This shaft turns the disc of a vacuum valve. Heights are from the pipe's axis.

- Bearings: 12 mm bores, from 78 to 92 above and below.
- Disc: 146.5 across, with a 12.1 slot whose floor lies 2 ahead of the shaft's axis. Two saddles clamp the shaft from behind at ±58. The shaft must also centre the disc lengthwise.
- Gland: 17 bore, 92.1 to 107.5, holding two 1 mm thrust washers and two 13.5 × 2 O-rings; end play 0.1 to 0.2.
- Hub: underside at 118.5, socket 11.5 deep. It is round, 11.8, with two flats 8.5 apart and a third 5 from the axis, toward the handle. The hub is slit on the side away from the handle, and an M4 hub screw closes the slit on the two flats. A cone-point screw comes from behind at 125.5.

Each saddle pulls with 900 N; torque reaches 22 N·m. The closed room under the lower bearing must pump out through the shaft. We need 400 yearly.

Bending governs. A saddle pulls 27 mm from the bearing's centre: 900 × 27 = 24.3 N·m. With a flat cut for the disc the 11.93 mm shaft keeps 79 mm³, so it sees about 310 MPa. Bar of 17-4PH aged at H1150 yields at about 725 MPa.

It is turned on centres, milled, then ground on journals, groove roots and drive flats.

The disc's flat is 146.8 mm long, and its ends hold the disc within 0.15 mm each way. The collar is 16.7 mm across and 13.25 mm long, which leaves 0.15 mm end play. Its groove roots of 13.95 mm squeeze the O-rings by about 23%.

The drive flats are 8.48 mm apart, a push fit in the socket, and the third flat lets the hub go on only one way. A dimple takes the cone-point screw. The room under the lower bearing is not vented as drawn: a 1.5 mm cross hole above the bearing reaches the shaft's axis, but the 2 mm hole that should meet it points down from the foot and cuts nothing. It must be turned round, to run 17 mm up from the foot into the cross hole.

The part in build123d (millimetres):

```python
"""Stem."""

from math import radians, tan
from build123d import *

FLAT_AT = 107.5
SLEEVE_AT = 78
SLEEVE_L = 14
GLAND_D = 17
GLAND_DEEP = 15.4
EDGE = 0.3
DISC_D = 146.5
VENT_D = 1.5
NECK_H = 6.5
PLATE_T = 4
HUB_GAP = 0.5
PIVOT_H = 7
DRIVE_D, DRIVE_AF, DRIVE_KEY, DRIVE_R = 11.8, 8.5, 5, 2.1  # a D with two flats for the slit to close on
DRIVE_PLAY, DRIVE_CORNER, SOCKET_DEEP = 0.03, 2.3, 11.5  # the stem's ends and corners clear the socket
STEM_AF = DRIVE_AF - 0.02  # its two flats are ground to a push fit, so that the hub screw squeezes them
DIMPLE_D = 3.5
PLATE_AT = FLAT_AT + NECK_H
HUB_AT = PLATE_AT + PLATE_T + HUB_GAP
SLEEVE_BORE = 12
STEM_D, STEM_EDGE, DRIVE_L = SLEEVE_BORE - 0.07, 0.6, SOCKET_DEEP + 1
STEM_FLAT, STEM_FLAT_L, CENTRE_DEEP = 2, DISC_D + 0.3, 3  # the ends of the flat keep the disc centred
STEM_VENT_D, STEM_VENT_AT = 2, -76
WASHER_T = 1
END_PLAY = 0.15
GLAND_AT = FLAT_AT - GLAND_DEEP
COLLAR_D, COLLAR_AT, COLLAR_TOP = GLAND_D - 0.3, GLAND_AT + WASHER_T, FLAT_AT - WASHER_T - END_PLAY
STEM_SEAL, STEM_ROOT_D, STEM_GROOVE_W, STEM_GROOVES = (13.5, 2), 13.95, 2.6, (97, 102)  # 23% squeeze
STEM_FOOT, STEM_TOP = -SLEEVE_AT - SLEEVE_L, HUB_AT + SOCKET_DEEP
DIMPLE_TIP = (STEM_AF - DIMPLE_D) / 2
UP = (Align.CENTER, Align.CENTER, Align.MIN)


def drive_outline(play=0, across=DRIVE_AF, corner=DRIVE_R):
    with BuildSketch() as drive:
        with Locations((DRIVE_KEY - play, 0)):
            RectangleRounded(2 * DRIVE_D, across, corner, align=(Align.MAX, Align.CENTER))
        Circle(DRIVE_D / 2 - play, mode=Mode.INTERSECT)
        fillet(drive.vertices().sort_by(Axis.X)[:2], corner)
    return drive.sketch


drive = drive_outline(DRIVE_PLAY, STEM_AF, DRIVE_CORNER)
with BuildPart() as stem:
    with Locations((0, 0, COLLAR_AT)):
        Cylinder(COLLAR_D / 2, COLLAR_TOP - COLLAR_AT, align=UP)
    chamfer(stem.edges().filter_by(GeomType.CIRCLE), EDGE)
    with Locations((0, 0, STEM_FOOT)):
        Cylinder(STEM_D / 2, STEM_TOP - DRIVE_L - STEM_FOOT, align=UP)
    chamfer(stem.edges().sort_by(Axis.Z)[0], STEM_EDGE)
    with BuildSketch(Plane.XY.offset(STEM_TOP)):
        add(drive)
    extrude(amount=-DRIVE_L)
    chamfer(stem.edges().group_by(Axis.Z)[-1], EDGE)
    with Locations(Pos(0, 0, STEM_FOOT), Location((0, 0, STEM_TOP), (180, 0, 0))):
        Cone(CENTRE_DEEP * tan(radians(30)), 0, CENTRE_DEEP, align=UP, mode=Mode.SUBTRACT)
    with BuildSketch(Plane.XZ), Locations(*[(STEM_ROOT_D / 2, z) for z in STEM_GROOVES]):
        Rectangle(STEM_SEAL[1], STEM_GROOVE_W, align=(Align.MIN, Align.CENTER))
    revolve(axis=Axis.Z, mode=Mode.SUBTRACT)
    with BuildSketch(Plane.XZ.offset(STEM_FLAT)):
        Rectangle(COLLAR_D, STEM_FLAT_L)
    extrude(amount=STEM_D, mode=Mode.SUBTRACT)
    # Two holes are to vent the room under the lower journal; the first points down, off the shaft, and must be turned by 180 degrees about x
    with Locations((0, 0, STEM_FOOT)):
        Hole(STEM_VENT_D / 2, STEM_VENT_AT - STEM_FOOT + STEM_VENT_D / 2)
    with Locations(Location((0, 0, STEM_VENT_AT), (-90, 0, 0))):
        Cylinder(VENT_D / 2, STEM_D, align=UP, mode=Mode.SUBTRACT)
    with Locations(Location((0, DIMPLE_TIP, HUB_AT + PIVOT_H), (-90, 0, 0))):
        Cone(0, DIMPLE_D / 2, DIMPLE_D / 2, align=UP, mode=Mode.SUBTRACT)

result = stem.part
```
